Each rotor of our quadcopter ends in a bare lock nut, and we want it covered by something the owner can take off by hand. Measure from the top face of the propeller hub, on the rotor axis. The hub is 14 mm across there. A 6 mm washer lies from 0.1 to 1.1 mm, then an M3 lock nut, 5.5 mm across flats, up to 5.1 mm. The shaft's M3 thread ends at 10.1 mm.

The nut alone holds the propeller, and your piece must not press on the plastic hub. It turns at up to 5,500 rpm in either direction, so it must be round and balanced. It is a visible part and should look glossy. Outdoor use on dry days. We need 80,000 a year.

The thread standing out of the nut is the natural fixing, so the cap screws onto it and seats on the nut. Its seat is 4.1 mm above its rim, which leaves the rim 1 mm clear of the propeller hub if the nut is the full 4 mm high. It needs that much: M3 lock nuts can be as low as about 3.4 mm, and the propeller can rise 0.1 mm to the washer, which leaves 0.3 mm in the worst case. With only 0.3 mm over a full nut, the rim could meet the hub with 0.4 mm still to go.

It is a body of revolution, 14 mm across to match the hub and 15 mm high, ending in a blunt point. ABS from a polished cavity gives the gloss.

Inside, a room of at least 10.5 mm clears the nut. A central boss takes the thread. A ring-shaped hollow round the boss is there to keep the walls from becoming one thick lump that would sink and spoil the surface. It has to reach well into the nose: if it stopped 3.6 mm above the seat, round a boss of 5.8 mm, the nose over it would be up to 3.3 mm thick against walls of about 1.3 mm, and the gloss would be likely to sink there. So the boss is only 5 mm across and the hollow goes up to 5.2 mm above the seat. The hole keeps its full width up to 7 mm above the seat and then narrows to a point at 8.7 mm. This brings the thickest spot down to about 2.6 mm. The mould should be fed at the blunt tip: from there the plastic is about 2 mm thick all the way, so that the holding pressure reaches that spot. It is still twice as thick as the walls, so the first mouldings must be checked for sink there.

The hole is moulded at 2.5 mm and then tapped M3, 6 mm deep. The shaft fills 5 mm of that, or 5.6 mm over the lowest nut, so the cap meets the nut before the thread runs out. Tapping avoids an unscrewing core in the mould.

CAD program (build123d, mm):

```python
"""Spinner cap. It hides the lock nut, and is screwed down onto it by hand.

z = 0 is the cap's rim, 1 mm above the top face of the propeller hub; HEIGHT, HUB_TOP, SHOULDER_Z, NUT_Z and CAP_Z are heights over the ground on which the quadcopter stands.
"""

from math import radians, tan
from build123d import *

HEIGHT = 197
DRAFT = 1.0
SHAFT_THREAD = 3
HUB_TOP = 181
SHOULDER_Z = HUB_TOP + 0.1
WASHER = (3.1, 6, 1)  # DIN 988
NUT_Z = SHOULDER_Z + WASHER[2]
CAP_Z = HUB_TOP + 1  # 0.3 is left over the lowest lock nut, 3.4 high, with the propeller raised to the washer
CAP_D, CAP_H = 14, HEIGHT - CAP_Z
LOCK_NUT_H = 4
CAP_SEAT, CAP_TAP_D, CAP_TAP_L, CAP_HOLE_L = NUT_Z + LOCK_NUT_H - CAP_Z, 2.5, 6, 7


def slope(angle):
    return tan(radians(angle))


def peg(d, z0, z1, spots=((0, 0),), draft=DRAFT, mode=Mode.ADD):
    """Round bosses or cored holes: d across at z0, narrowing by the draft toward z1."""
    height = abs(z1 - z0)
    radii = (d / 2, d / 2 - height * slope(draft))[::1 if z1 > z0 else -1]
    with Locations(*[(x, y, (z0 + z1) / 2) for x, y in spots]):
        Cone(*radii, height, mode=mode) if draft else Cylinder(d / 2, height, mode=mode)


def bore(d, z0, z1, spots=((0, 0),)):
    peg(d, z0, z1, spots, 0, Mode.SUBTRACT)


def turned(points, mode=Mode.ADD):
    """A body of revolution about z from (radius, z) points."""
    with BuildSketch(Plane.XZ) as profile:
        Polygon(*points, align=None)
    revolve(profile.sketch, Axis.Z, mode=mode)


def cap_blank():
    with BuildPart() as cap:
        with BuildSketch(Plane.XZ):
            with BuildLine():
                Polyline((0.3, CAP_H), (0, CAP_H), (0, 0), (CAP_D / 2, 0), (CAP_D / 2 - 0.02, 0.5))
                ThreePointArc((CAP_D / 2 - 0.02, 0.5), (5.3, 8), (1.2, CAP_H - 0.6))
                ThreePointArc((1.2, CAP_H - 0.6), (0.8, CAP_H - 0.2), (0.3, CAP_H))
            make_face()
        revolve(axis=Axis.Z)
        turned([(0, 0), (5.8, 0), (5.25, CAP_SEAT), (3.4, CAP_SEAT + 5.2), (2.6, CAP_SEAT + 5.2), (2.5, CAP_SEAT), (0, CAP_SEAT)], Mode.SUBTRACT)  # cored round a tapped boss
        turned([(0, CAP_SEAT), (CAP_TAP_D / 2, CAP_SEAT), (CAP_TAP_D / 2, CAP_SEAT + CAP_HOLE_L), (0, CAP_SEAT + CAP_HOLE_L + 1.7)], Mode.SUBTRACT)  # pointed, to thin the nose
    return cap.part


with BuildPart() as cap:
    add(cap_blank())
    bore(SHAFT_THREAD, CAP_SEAT, CAP_SEAT + CAP_TAP_L)

result = cap.part
```
